A filled transformer of up to 900 kg is lifted by four round bosses, 32 mm across, welded to the outside of its 4 mm tank walls. If the slings are uneven, two diagonal bosses carry everything, and each is then pulled up with 4.5 kN at 24 mm from the wall. The part wanted stands inside the wall behind each boss and spreads that moment into the plate; the boss axis is at z 660, the wall is straight up to z 710, where it curves inward, and 80 mm is free inward. It works in oil, and 4,000 are needed a year.

The pull makes about 4.5 kN × 26 mm = 117 N·m at the wall. If 32 mm strips of 4 mm plate above and below the boss had to share it, each would see roughly 680 MPa, so the wall needs a backbone.

An upright rib of 8 mm S355, 150 long and 60 high, is welded on edge behind the boss. At the boss axis its full section has a modulus of 8 × 60²/6 = 4,800 mm³, and the moment stresses it to about 25 MPa.

It runs from z 555 to 705, which stops it 5 mm short of the curve. Both ends are sniped at 45° down to a 20 mm nose, because a full-height end would make a hard spot in the thin wall. The shape is flat, so it is only laser cut, then welded and coated with the tank.

The part in CadQuery (millimetres):

```python
"""Lifting rib. Its lower end is at z = 0, which is z 555 on the tank; y = 0 is the wall's inner face, and y runs inward."""

import cadquery as cq

RIB_T = 8
RIB_H = 60
RIB_NOSE = 20
LIFT_RIB_L = 150

length = LIFT_RIB_L

snipe = RIB_H - RIB_NOSE
result = (
    cq.Workplane("YZ")
    .polyline(
        [
            (0, 0),
            (RIB_NOSE, 0),
            (RIB_H, snipe),
            (RIB_H, length - snipe),
            (RIB_NOSE, length),
            (0, length),
        ]
    )
    .close()
    .extrude(RIB_T / 2, both=True)
)
```
